- Low rail between the front and rear legs of an end table, on each side. It stops the legs spreading, and people will stand on it.
- Datum: the rail's centre line, 73 mm above the floor, midway between the legs.
- The two leg faces it meets are 420 mm apart on that line and lean 15° towards each other going up. Both legs also lean 7° sideways, towards the table's middle.
- Each face is flat for 40 mm across and for 62 mm along the leg.
- The legs are 50 mm thick and can be bored right through. Another rail meets each of them at about the same height, from the side.
- Worst load: a 500 N foot on the middle. The legs' spreading adds a pull of under 100 N.
- Dry indoor use, with kicks and shoe dirt.
- 600 a year.

Standing on the rail is the load that counts. Pine 22 mm thick and 48 mm high, tilted 7 degrees with the legs, bends to about 8 MPa under 500 N at mid-span. The same section laid flat would reach about 14 MPa, so it stands on edge.

The section is run on the moulder with 3 mm rounded corners. The ends are then cut at 15 degrees to lie flat on the legs; the end is narrow enough and low enough to stay within each leg's flat.

Each end has two 8 mm dowel holes, 17 mm deep, and one 2.6 mm pilot, 26 mm deep, between them. All three are square to the cut end, so they line up with holes bored square into the leg. The screw takes the pull, and the dowels share the weight and stop the rail twisting. The dowel holes leave 7 mm of wood on each side.

CAD program (OpenSCAD, mm):

```openscad
// Side stretcher.

$fn = 96;

EPS = 0.01;

EASE = 3;
LEG = 50;
FOOT_Y = 255;
RAKE = 15;
// the stretchers' section, and their height along the leg
RAIL = 22;
RAIL_HIGH = 48;
RAIL_AT = 73;
PILOT_D = 2.6;
LONG_SCREW = 70;
TIP_ROOM = 1;
DOWEL_D = 8;
DOWEL = 32;
DOWEL_PITCH = 12;
STEM = 5;
SIDE_RAIL_SCREW_AT = 84;
DOWEL_HOLE = DOWEL / 2 + TIP_ROOM;
RAIL_GRIP = LEG - STEM;
RAIL_PILOT = LONG_SCREW - RAIL_GRIP + TIP_ROOM;

// The screw's place on the joint face, in the rail's own coordinates
JOINT_X = FOOT_Y - LEG / 2 * cos(RAKE) - SIDE_RAIL_SCREW_AT * sin(RAKE);
JOINT_Z = (SIDE_RAIL_SCREW_AT - RAIL_AT) * cos(RAKE) - LEG / 2 * sin(RAKE);

// From the rail's middle to the joint face, at a height.
function half_length(z) = JOINT_X - (z - JOINT_Z) * tan(RAKE);

// The raked ends, drawn just past the rail's top and bottom
reach = RAIL_HIGH / 2 + EPS;
top = half_length(reach);
bottom = half_length(-reach);

module rail() {
    intersection() {
        // Bar with eased long edges
        rotate([90, 0, 90])
            linear_extrude(height = 2 * (bottom + EPS), center = true)
                offset(r = EASE)
                    square([RAIL - 2 * EASE, RAIL_HIGH - 2 * EASE], center = true);

        rotate([90, 0, 0])
            linear_extrude(height = RAIL + 2 * EPS, center = true)
                polygon([
                    [-bottom, -reach],
                    [bottom, -reach],
                    [top, reach],
                    [-top, reach],
                ]);
    }
}

// Screw pilot and dowel holes, square to the joint face
module joint_holes() {
    translate([JOINT_X, 0, JOINT_Z])
        rotate([0, -90 - RAKE, 0])
            translate([0, 0, -EPS]) {
                cylinder(d = PILOT_D, h = RAIL_PILOT + EPS);
                for (x = [DOWEL_PITCH, -DOWEL_PITCH])
                    translate([x, 0, 0])
                        cylinder(d = DOWEL_D, h = DOWEL_HOLE + EPS);
            }
}

difference() {
    rail();
    joint_holes();
    mirror([1, 0, 0]) joint_holes();
}
```
